- Frames an infrared range sensor in a robot's chest and holds it; visitors see it from close up.
- Body skin: 4 mm thick, with a window of 72 x 27, corner radius 3. The frame lies flush with the outside and is fitted from behind.
- Datum: window's middle on the outer face, depth inward.
- Sensor: small board whose front lies at depth 17, with two holes for 2.9 mm tapping screws, 44 apart. Its round lens, 14 across, reaches forward to depth 3.
- The lens needs a wide, open view.
- Load: only the 7 g sensor and a poking finger. Indoors.
- 40 a year, two in each robot.

A sloping recess, a flange and two screw bosses in one small piece would take several set-ups to mill, and 40 a year don't pay for a mould. So it is printed in PA12 powder, then filled and painted.

The front is 71.2 x 26.2, which leaves 0.4 mm all round in the window. A flange of 80 x 35, 2 thick, starts at depth 4 and is glued behind the skin, so it also sets the face flush. The reveal narrows from 68 x 23 to 50 x 17 over 6 mm and keeps the view open round the lens, which passes a 14.6 hole in the 3 mm floor.

Two 8 mm bosses reach back to depth 17 and carry the board. Their 2.3 pilots are 9 deep and stop 2 mm short of the visible floor, so the screws never show.

CAD program (FreeCAD, mm):

```python
"""Sensor bezel."""

import math
import FreeCAD as App
import Part
from FreeCAD import Vector

SKIN = 4
WINDOW_R = 3
BEZEL_PLAY = 0.4
IR_WINDOW = (72, 27)
IR_LENS = 14
IR_PITCH = 44
IR_DEPTH = 9


def grown(size, by):
    return size[0] + 2 * by, size[1] + 2 * by


def rounded(size, r, z=0):
    """A centred rectangular wire at height z, its corners rounded to r."""
    x, y = size[0] / 2, size[1] / 2
    k = r * (1 - math.sqrt(0.5))
    return Part.Wire([edge.toShape() for edge in (
        Part.LineSegment(Vector(-x + r, -y, z), Vector(x - r, -y, z)),
        Part.Arc(Vector(x - r, -y, z), Vector(x - k, -y + k, z), Vector(x, -y + r, z)),
        Part.LineSegment(Vector(x, -y + r, z), Vector(x, y - r, z)),
        Part.Arc(Vector(x, y - r, z), Vector(x - k, y - k, z), Vector(x - r, y, z)),
        Part.LineSegment(Vector(x - r, y, z), Vector(-x + r, y, z)),
        Part.Arc(Vector(-x + r, y, z), Vector(-x + k, y - k, z), Vector(-x, y - r, z)),
        Part.LineSegment(Vector(-x, y - r, z), Vector(-x, -y + r, z)),
        Part.Arc(Vector(-x, -y + r, z), Vector(-x + k, -y + k, z), Vector(-x + r, -y, z)),
    )])


def funnel(window, throat, depth):
    """The two sections of a window's bevelled reveal."""
    mouth = grown(window, -2)
    return [rounded(size, 1.5, z) for size, z in ((mouth, 0), (throat, -depth))]


IR_BOSS = IR_DEPTH + 8

body = Part.Face(rounded(grown(IR_WINDOW, -BEZEL_PLAY), WINDOW_R)).extrude(Vector(0, 0, -IR_DEPTH))
flange = Part.Face(rounded(grown(IR_WINDOW, 4), WINDOW_R, -SKIN)).extrude(Vector(0, 0, -2))
reveal = Part.makeLoft(funnel(IR_WINDOW, (IR_WINDOW[0] - 22, IR_LENS + 3), IR_DEPTH - 3), True)
lens = Part.makeCylinder(IR_LENS / 2 + 0.3, IR_DEPTH, Vector(0, 0, -IR_DEPTH))

feet = [Vector(x, 0, -IR_BOSS) for x in (-IR_PITCH / 2, IR_PITCH / 2)]
bosses = [Part.makeCylinder(4, IR_BOSS - IR_DEPTH, foot) for foot in feet]
holes = [Part.makeCylinder(2.3 / 2, 9, foot) for foot in feet]

bezel = body.multiFuse([flange] + bosses).removeSplitter()
for tool in [reveal, lens] + holes:
    bezel = bezel.cut(tool)

result = bezel
Part.show(result)
```
